Some owners add a second radio receiver to their small quadcopter. It needs an open tray at the tail: 14 x 20 mm, 3.5 mm thick, a few grams, with a lead that leaves downward at its front end and two thin aerials that leave to the rear.

The tray hangs under a flat guard plate 2.5 mm thick. Measured from the aircraft's centre, with the tail towards +y, the plate has 2.1 mm holes for M2 screws at (±12.7, 49.8), driven from above. Between them it is cut away over a width of 20.6 mm from y = 32.2 to the rear. Propellers of 45 mm turn at (±36.35, 36.35), and nothing may come within 2 mm of them. End before y = 62, so that the guard meets a wall first. 300 a year, used in dry air.

Sintered PA12 suits a thin box with bosses, ports and no draft, and at 300 a year it saves a mould.

The pocket is 16 x 22 mm and 4 mm deep, which leaves the receiver about 1 mm at each side. Walls are 1.4 mm and the floor is 1 mm. The body is 18.8 mm wide, so its rim rises into the plate's gap with 0.9 mm on each side, and the tray hangs less far down.

Two ears, 4.6 mm across, reach out under the screw holes and stay 2.4 mm from the blade tips. They are 3.2 mm thick, and a boss below adds 1.6 mm. That gives thread-forming M2 screws over two diameters of nylon in a 1.6 mm hole, with no nuts. A 6 x 8 mm opening in the floor passes the lead, and two ports in the rear wall, 3 x 2.8 mm, pass the aerials. The tray ends at y = 59.8.

CAD program (build123d, mm):

```python
"""Rear tray."""

from build123d import *

EAR = (12.7, 49.8)  # accessory holes in the guard
M2_CORE = 1.6
HEAD_H = 1
SHORT_POST_L = 9  # from the top of the frame's main plate up to the guard's underside
MAIN_T = 2.5
MAIN_Z = HEAD_H
DECK_Z = MAIN_Z + MAIN_T
GUARD_Z = DECK_Z + SHORT_POST_L
TRAY_W, TRAY_FRONT, TRAY_REAR, TRAY_Z, TRAY_H, TRAY_WALL, TRAY_FLOOR, TRAY_R = 18.8, 35, 59.8, 9.3, 5, 1.4, 1, 2.5
TRAY_NOTCH, TRAY_PORT, TRAY_EAR_D, TRAY_BOSS = (6, 8), (3, 2.8), 4.6, 1.6
UP = (Align.CENTER, Align.CENTER, Align.MIN)
DOWN = (Align.CENTER, Align.CENTER, Align.MAX)


def pair(p):
    return [(p[0], p[1]), (-p[0], p[1])]


length = TRAY_REAR - TRAY_FRONT
with BuildPart() as tray:
    with BuildSketch():
        with Locations((0, TRAY_FRONT + length / 2)):
            RectangleRounded(TRAY_W, length, TRAY_R)
    extrude(amount=TRAY_H)
    with BuildSketch():
        with Locations((0, EAR[1])):
            SlotCenterToCenter(2 * EAR[0], TRAY_EAR_D)
    extrude(amount=GUARD_Z - TRAY_Z)
    with BuildSketch(Plane.XY.offset(TRAY_FLOOR)):
        with Locations((0, TRAY_FRONT + length / 2)):
            RectangleRounded(TRAY_W - 2 * TRAY_WALL, length - 2 * TRAY_WALL, TRAY_R - TRAY_WALL)
    extrude(amount=TRAY_H, mode=Mode.SUBTRACT)
    with BuildSketch():
        with Locations((0, TRAY_FRONT + TRAY_WALL + TRAY_NOTCH[1] / 2)):
            RectangleRounded(*TRAY_NOTCH, 1, mode=Mode.ADD)  # way for the satellite receiver's lead
    extrude(amount=TRAY_FLOOR, mode=Mode.SUBTRACT)
    with Locations(*[(*p, TRAY_FLOOR) for p in pair((TRAY_W / 2 - TRAY_R - TRAY_PORT[0] / 2, TRAY_REAR))]):
        Box(TRAY_PORT[0], 3 * TRAY_WALL, TRAY_PORT[1], align=UP, mode=Mode.SUBTRACT)  # aerial ports
    with Locations(*pair(EAR)):
        Cylinder(TRAY_EAR_D / 2, TRAY_BOSS, align=DOWN)  # room for over two diameters of thread
        Hole(M2_CORE / 2)

result = tray.part
```
